- Job: bearing for a rover leg that swings up to 25° either way, slowly and often in dust. One sits in each end of a pivot boss.
- Boss: 20 mm bore, 55.9 mm long.
- Axle: 15.8 mm journal. At one end its 40 mm flange stands 1.56 mm from the boss's face; at the other a 24 mm washer stands 1.6 mm from it. Both turn with the axle.
- Two screws may break into the boss's bore between 19 and 23 mm from its inner end.
- Load: in a 3 g bump the outer bearing carries 1.8 kN across the axle; skid turns push along it.
- It should run without grease and be easy to replace.
- Eight a year.

The bearing has to take load across and along the axle, dry and in sand. Nylon PA6 does this without grease, and eight pieces are quickly turned from bar.

A 15 mm sleeve fills the space between axle and boss. The bump presses it with 1,800 / (16 × 15) = 7.5 MPa. It also ends 4 mm before the nearest screw in the boss.

A flange, 26 mm across and 1.5 mm thick, keeps the turning flange or washer off the boss. With a bush at each end, 0.16 mm of end play is left.

The outside is 20.06 mm, a light press in the 20 mm bore. The bore is 16 mm on a 15.8 mm journal, because nylon closes when pressed in and swells with moisture. Chamfers of 0.5 mm lead the bush into the boss and the axle into the bush.

The model, in CadQuery:

```python
"""Pivot bush."""

import cadquery as cq

EDGE = 0.5  # the lead-in chamfer
pivot_d, bush_d, bush_flange_d, bush_flange_t, bush_l = 16, 20, 26, 1.5, 15

# The half section (r, z) of a round piece.
bush_profile = [
    (pivot_d / 2, -bush_l),
    (bush_d / 2 + 0.03, -bush_l),
    (bush_d / 2 + 0.03, 0),
    (bush_flange_d / 2, 0),
    (bush_flange_d / 2, bush_flange_t),
    (pivot_d / 2, bush_flange_t),
]

bush = (
    cq.Workplane("XZ")
    .polyline(bush_profile)
    .close()
    .revolve(360, (0, 0), (0, 1))
    .faces("<Z")
    .edges()
    .chamfer(EDGE)
    .faces(">Z")
    .edges(cq.selectors.RadiusNthSelector(0))
    .chamfer(EDGE)
)

result = bush
```
